Stiffen a wide sheet-steel cabinet cover that is held only near its four corners.

- Cover: 1,084 x 780, 1.5 thick, with an 11 mm rim. Fasteners stand about 1,004 x 746 apart.
- A mesh gasket around the edge is squeezed 2.5 mm and pushes back with an estimated 0.15 N per mm. At least 1 mm of squeeze must remain between the fasteners.
- The stiffener sits on the cover's inner face, 10.5 mm outside the frame, and may reach into the frame's opening of 1,030 x 718. Keep 5 mm clear all round, as the cover is pulled off by hand. The opening's middle lies 3 mm above the cover's. A shelf 6 mm thick lies on the opening's lower edge and ends 8 mm inside the frame's outer face.
- A safety switch's tongue is welded to it near the cover's lower edge and needs a flat face.
- It is powder-coated with the cover; 30 a year.

Alone, the cover's edge has only some 450 mm⁴ and would bow about 20 mm over a metre, so the gasket would lose contact. The stiffness has to come from a closed section.

I use 20 x 20 x 2 mm tube, which has 6,900 mm⁴ with its rounded corners. Over 992 mm at 0.15 N/mm, a simply supported side bows 5 x 0.15 x 992⁴ / (384 x 210,000 x 6,900) = 1.3 mm. That leaves 1.2 mm of squeeze. The true gasket force is still to be measured.

One hoop supports all four edges. Its middle line is 992 x 680 mm, so it clears the frame's opening by 9 mm on the left and right. But it reaches 9.5 mm into the frame, 1.5 mm past the shelf's edge, and in the middle of the opening it would stand only 3 mm above the shelf, 2 mm too little. So it is welded on 3 mm higher, with its middle 6 mm above the cover's: that leaves 6 mm both over the shelf and at the top, with 1 mm in hand for the weld. The model draws the hoop alone, so this height goes on the cover's welding drawing. Square tube gives a flat seat on the cover and a flat face for the tongue.

The corners are bent to a 60 mm middle radius, three times the tube's width, which avoids four mitres. The ends meet with a 1 mm root gap in the middle of a short side, where one weld closes the hoop.

The model, in CadQuery:

```python
"""Tube panel stiffener."""

import cadquery as cq

OSC_L = 1150
MID_Z = 922
FRAME_Z1 = 1740
POST = 60
MID_TUBE = (40, 80, 3)
OSC_SPAN = OSC_L - 2 * POST
TOP_UNDER = FRAME_Z1 - POST
MID_TOP = MID_Z + MID_TUBE[1] / 2
STIFFENER_TUBE, STIFFENER_R, STIFFENER_GAP = (20, 20, 2), 60, 9  # the hoop's tube, the middle radius of its corners, and its mean gap to the frame's opening
# It is welded on with its middle 6 above the cover's, which leaves 6 over the shelf and 6 at the top
TUBE_STIFFENER = [span - 2 * STIFFENER_GAP - STIFFENER_TUBE[0] for span in (OSC_SPAN, TOP_UNDER - MID_TOP)]


def stiffener_path(wide, high):
    """The hoop's middle line; its ends leave a root gap in the middle of a short side, and are welded."""
    x, y, r = wide / 2, high / 2, STIFFENER_R
    return (
        cq.Workplane("XY", origin=(0, 0, -STIFFENER_TUBE[1] / 2))
        .moveTo(x, 0.5)
        .lineTo(x, y - r)
        .tangentArcPoint((x - r, y), relative=False)
        .lineTo(-x + r, y)
        .tangentArcPoint((-x, y - r), relative=False)
        .lineTo(-x, -y + r)
        .tangentArcPoint((-x + r, -y), relative=False)
        .lineTo(x - r, -y)
        .tangentArcPoint((x, -y + r), relative=False)
        .lineTo(x, -0.5)
        .wire()
        .val()
    )


def make_stiffener(wide, high):
    tube_wide, tube_high, wall = STIFFENER_TUBE
    path = stiffener_path(wide, high)
    plane = cq.Plane(origin=(wide / 2, 0.5, -tube_high / 2), xDir=(1, 0, 0), normal=(0, 1, 0))

    def rounded_bar(radius):
        return (
            cq.Workplane(plane)
            .rect(tube_wide - 4 * wall, tube_high - 4 * wall)
            .offset2D(radius)
            .sweep(path)
        )

    return rounded_bar(2 * wall).cut(rounded_bar(wall))


result = make_stiffener(*TUBE_STIFFENER)
```
